A drone's hollow arm is open along its underside. The cover hides the wiring and stiffens the arm against twist: a sideways push on the motor gives about 70 N mm. Datum: the arm's pivot and underside, z = 0, motor toward +x; sizes in mm.
- The opening is 10.6 wide and widens to a round end of 8.9 radius about x 82. The arm's hinge takes up the first 4 from the pivot.
- Ribs inside the arm end at z 1.1.
- Round holes of 1.6, up to z 4.1, at x 17 and 29, y ±3.7.
- Bosses with pilots for 1.4 screws end at z 2.5, at (64, 0) and (83, ±6.9). The screw heads are 2.7 across and 1.16 high, and must not stand out.
- A lamp lens, 11 x 5.6, shows at x 46.7. Its 13 x 8 flange lies inside, from z 1.1.
- It must come off for repair.
- 200,000 a year.

To resist twist, the cover must not slide along the arm's edges. Closed, the section is about 110 mm² inside, so 70 N mm gives 70 / (2 x 110) = 0.3 N per mm of edge. Screws at the motor's end alone would leave the inner half free to slip, so four pegs hold it there.

The pegs are hexagons, 1.68 mm across corners, pressed into the 1.6 mm holes. Only their corners crush, which spares the holes and lets the cover come off whole.

The plate is ABS, 1.1 mm thick, flush with the arm and backed by its ribs. It stays 0.1 mm clear of the walls and starts 4.8 mm from the pivot. At each screw it thickens to 2.5 mm to meet the boss, and the head sinks 0.24 mm below the surface. The lens window is 11.2 x 5.8 mm. Everything pulls straight from the mould.

The part in CadQuery (millimetres):

```python
"""Front arm cover."""

import math
import cadquery as cq

RIB = 1.1
DRAFT = 1.0  # degrees, outer walls
RIB_DRAFT = 0.6  # degrees, ribs, bosses and cored holes
ARM_L = 82
ARM_HALF, ARM_SIDE, ARM_WALL = 6.4, 9.5, 1.1
POD_R = 10
POD_NECK = 14
COVER_T, COVER_SEAT, COVER_ROOT = 1.1, 1.4, 4.8
COVER_SCREWS = [(64, 0), (ARM_L + 1, 6.9), (ARM_L + 1, -6.9)]
LAMP_X = 46.7
LENS_SIZE = (11, 5.6)
ARM_RIBS = (17, 29)
COVER_PEGS, PEG_D, PEG_L, PEG_GRIP = [(x, side * 3.7) for x in ARM_RIBS for side in (1, -1)], 1.6, 3, 0.08  # hexagons whose corners crush in round holes; they close the arm's section against twist
CLEAR = 1.6
HEAD_ROOM = 3.0


def tan(degrees):
    return math.tan(math.radians(degrees))


def polar(radius, degrees):
    return radius * math.cos(math.radians(degrees)), radius * math.sin(math.radians(degrees))


def peg(x, y, d, root, tip, draft=RIB_DRAFT):
    """A drafted boss or cored hole, d across at its tip."""
    height = abs(tip - root)
    cone = cq.Solid.makeCone(d / 2 + height * tan(draft), d / 2, height, cq.Vector(x, y, root), cq.Vector(0, 0, tip - root))
    return cq.Workplane(obj=cone)


def arm_plan(inset, z):
    inset += z * tan(DRAFT)
    half, pod, neck = ARM_HALF - inset, POD_R - inset, POD_NECK + inset
    turn = math.degrees(math.acos((half + neck) / (pod + neck)))
    start = ARM_L - polar(pod + neck, turn)[1]
    middle, meet = ((start + polar(neck, a)[1], half + neck - polar(neck, a)[0]) for a in (turn / 2, turn))
    return (
        cq.Workplane("XY", origin=(0, 0, z))
        .moveTo(0, half)
        .threePointArc((-half, 0), (0, -half))
        .lineTo(start, -half)
        .threePointArc((middle[0], -middle[1]), (meet[0], -meet[1]))
        .threePointArc((ARM_L + pod, 0), meet)
        .threePointArc(middle, (start, half))
        .close()
        .val()
    )


def arm_skin(inset):
    return cq.Workplane(obj=cq.Solid.makeLoft([arm_plan(inset, -1 - inset), arm_plan(inset, ARM_SIDE - inset)], True))


def crush_peg(lead=0.3):
    """Grips by its six corners, which spares the boss and lets the cover come off again."""
    across = PEG_D + PEG_GRIP
    return (
        cq.Workplane("XY", origin=(0, 0, -COVER_T / 2))
        .polygon(6, across)
        .extrude(PEG_L - lead + COVER_T / 2)
        .faces(">Z")
        .workplane()
        .polygon(6, across)
        .workplane(offset=lead)
        .polygon(6, across - 2 * lead / math.cos(math.radians(30)))
        .loft(ruled=True)
    )


def arm_cover():
    cover = cq.Workplane("XY").box(200, 40, COVER_T, centered=(True, True, False))
    for x, y in COVER_SCREWS:
        cover = cover.union(peg(x, y, HEAD_ROOM + 1.7, 0, COVER_SEAT + RIB))
    cover = cover.intersect(arm_skin(ARM_WALL + 0.1))

    for x, y in COVER_PEGS:
        cover = cover.union(crush_peg().translate((x, y, COVER_T)))

    for x, y in COVER_SCREWS:
        cover = cover.cut(peg(x, y, HEAD_ROOM - 0.1, -1, COVER_SEAT)).cut(peg(x, y, CLEAR, 15, 0))

    root = (
        cq.Workplane("XY")
        .center(COVER_ROOT - ARM_HALF, 0)
        .rect(2 * ARM_HALF, 2 * ARM_HALF)
        .extrude(COVER_T)
    )
    lens = (
        cq.Workplane("XY")
        .center(LAMP_X, 0)
        .rect(LENS_SIZE[0] + 0.2, LENS_SIZE[1] + 0.2)
        .extrude(COVER_T)
        .edges("|Z")
        .fillet(0.9)
    )
    return cover.cut(root).cut(lens)


result = arm_cover()
```
